Across the robot's tail runs a band that carries two control panels and keeps rain off the electronics behind. Design its rear piece; 30 a year.

The datum is the middle of the panels' outer face, which leans 15°, top forward. The panels are 2 mm thick and together 612 x 94 mm, with a seam on the centre line. They lie on a sponge gasket, 1.4 mm when squeezed. M4 screws hold them at (±86, ±40), (±218, ±40), (±11, 0) and (±296, 0), across and up the slope. Their fittings reach 44 mm behind, from 20 to 284 mm each side of centre and 30 mm up and down.

The cargo box's underside is 49 mm above the datum. A sponge tape is stuck across it, 4 mm thick and 10 mm wide, from 14 to 24 mm ahead of the datum. The deck's underside is 66 mm below, with M4 threads 30 mm ahead of the datum at 28, 60 and 92 mm right of centre. Side sheets are welded on, with inner faces 308 mm from centre.

It is one length of 2 mm 5052 sheet, 616 mm long, laser cut and folded. The leaning face sits 3.4 mm behind the datum, the thickness of panel and gasket. Its top edge ends 2.5 mm below the cargo box, and so squeezes the 4 mm tape and keeps the rain out. Below, the sheet turns down, then forward as a flange under the deck.

Two windows of 270 x 66 mm let the fittings through. They leave 14 mm of gasket land above and below the openings, and a 38 mm bar in the middle that backs the seam between the panels.

The sheet would hold under three turns of an M4 thread, so the twelve panel screws go into clinch nuts, in 5.4 mm holes. They are flush on the gasket's side.

The flange has three 4.5 mm holes for the deck's screws. Two 6 mm drains, 150 mm to each side of centre, empty the trough that the folds make. The side sheets are welded on before coating.

The model, in FreeCAD:

```python
"""Band tail. Carries the two panels, whose fittings reach through its windows.

x to the robot's right, y forward, z up; the origin is on the ground under the rear axle, and the brief's datum is at (0, -94, 466).
"""

import math
import FreeCAD as App
import Part
from FreeCAD import Vector

SIDES = (-1, 1)  # left, right
RIGHT = Vector(1, 0, 0)
CLEAR = {3: 3.4, 4: 4.5, 5: 5.5, 6: 6.6, 8: 8.4, 10: 10.5, 12: 12.3}  # clearance holes, by thread
CLINCH_HOLE = {3: 4.2, 4: 5.4, 5: 6.4, 6: 8.7}
SKIN, BEND_R = 2, 3  # body sheet and its inside bend radius
TUBE = 30
UPPER_Z = 370
MOUNT_H = 15
HALF_W = 310
INSIDE_X = HALF_W - SKIN
DECK_Z = UPPER_Z + TUBE / 2 + MOUNT_H
BAND_Z = DECK_Z - SKIN
BAND_FLANGE_Y = -48
BAND_DRAINS, BAND_DRAIN_D = [(s * 150, -85) for s in SIDES], 6
LEAN = 15
PANEL = App.Placement(Vector(0, -94, 466), App.Rotation(RIGHT, 90 - LEAN))
PANEL_WINDOW = (19, 289, 66)
BAND_FACE = -SKIN - 1.4
PANEL_SCREWS = [(x, v) for x in (-218, -86, 86, 218) for v in (-40, 40)] + [(x, 0) for x in (-296, -11, 11, 296)]
INLET_AT = (60, -94, 348)
INLET_BOLT = (32, -64)


def outline(corners):
    """A polygon's face; each corner is a point and its radius."""
    starts, ends, arcs = [], [], []
    for k, (b, radius) in enumerate(corners):
        start, end, arc = b, b, None
        if radius:
            u = (corners[k - 1][0] - b).normalize()
            w = (corners[(k + 1) % len(corners)][0] - b).normalize()
            half = u.getAngle(w) / 2
            start = b + u * (radius / math.tan(half))
            end = b + w * (radius / math.tan(half))
            middle = b + (u + w).normalize() * (radius / math.sin(half) - radius)
            arc = Part.Arc(start, middle, end).toShape()
        starts.append(start)
        ends.append(end)
        arcs.append(arc)
    edges = []
    for k, arc in enumerate(arcs):
        edges.append(Part.LineSegment(ends[k - 1], starts[k]).toShape())
        if arc:
            edges.append(arc)
    return Part.Face(Part.Wire(edges))


def beside(path, gap):
    """The path that runs gap to the left of this one."""
    normals = [Vector(0, a.z - b.z, b.y - a.y).normalize() for a, b in zip(path, path[1:])]
    pairs = zip(normals[:1] + normals, normals + normals[-1:])
    return [p + (m + n) * (gap / (1 + m.dot(n))) for p, (m, n) in zip(path, pairs)]


def folded(path, t=SKIN, r=BEND_R):
    """The section of a folded sheet that lies to the left of the path, with inside radius r."""
    face, back = [(p, 0) for p in path], [(p, 0) for p in beside(path, t)]
    for k, (a, b, c) in enumerate(zip(path, path[1:], path[2:]), 1):
        turns_left = (b - a).cross(c - b).x > 0
        face[k] = (face[k][0], r + t * turns_left)
        back[k] = (back[k][0], r + t * (not turns_left))
    return outline(face + back[::-1])


def rods(d, length, *starts):
    return [Part.makeCylinder(d / 2, length, Vector(*start)) for start in starts]


INLET_BOLTS, INLET_EARTH = [(INLET_AT[0] + s * INLET_BOLT[0], INLET_BOLT[1]) for s in SIDES], (INLET_AT[0], INLET_BOLT[1])


def band_section():
    """The band's tail in y and z, from its top edge round to the flange under the deck."""
    behind = lambda v: PANEL.multVec(Vector(0, v, BAND_FACE))
    return [behind(49), behind(-52), Vector(0, -101, BAND_Z), Vector(0, BAND_FLANGE_Y, BAND_Z)]


def panel_windows():
    inner, outer, height = PANEL_WINDOW
    windows = []
    for s in SIDES:
        corner = Vector(s * (inner + outer) / 2 - (outer - inner) / 2, -height / 2, BAND_FACE - SKIN)
        window = Part.makeBox(outer - inner, height, SKIN, corner)
        windows.append(window.makeFillet(3, [e for e in window.Edges if e.BoundBox.ZLength > SKIN / 2]))
    return windows


section = folded(band_section())
section.translate(RIGHT * -INSIDE_X)
band = section.extrude(RIGHT * (2 * INSIDE_X))

openings = panel_windows() + rods(CLINCH_HOLE[4], SKIN, *[(x, v, BAND_FACE - SKIN) for x, v in PANEL_SCREWS])
band = band.cut([opening.transformed(PANEL.toMatrix()) for opening in openings])
band = band.cut(rods(CLEAR[4], SKIN, *[(x, y, BAND_Z) for x, y in (*INLET_BOLTS, INLET_EARTH)]))
band = band.cut(rods(BAND_DRAIN_D, SKIN, *[(x, y, BAND_Z) for x, y in BAND_DRAINS]))

result = band
Part.show(result)
```
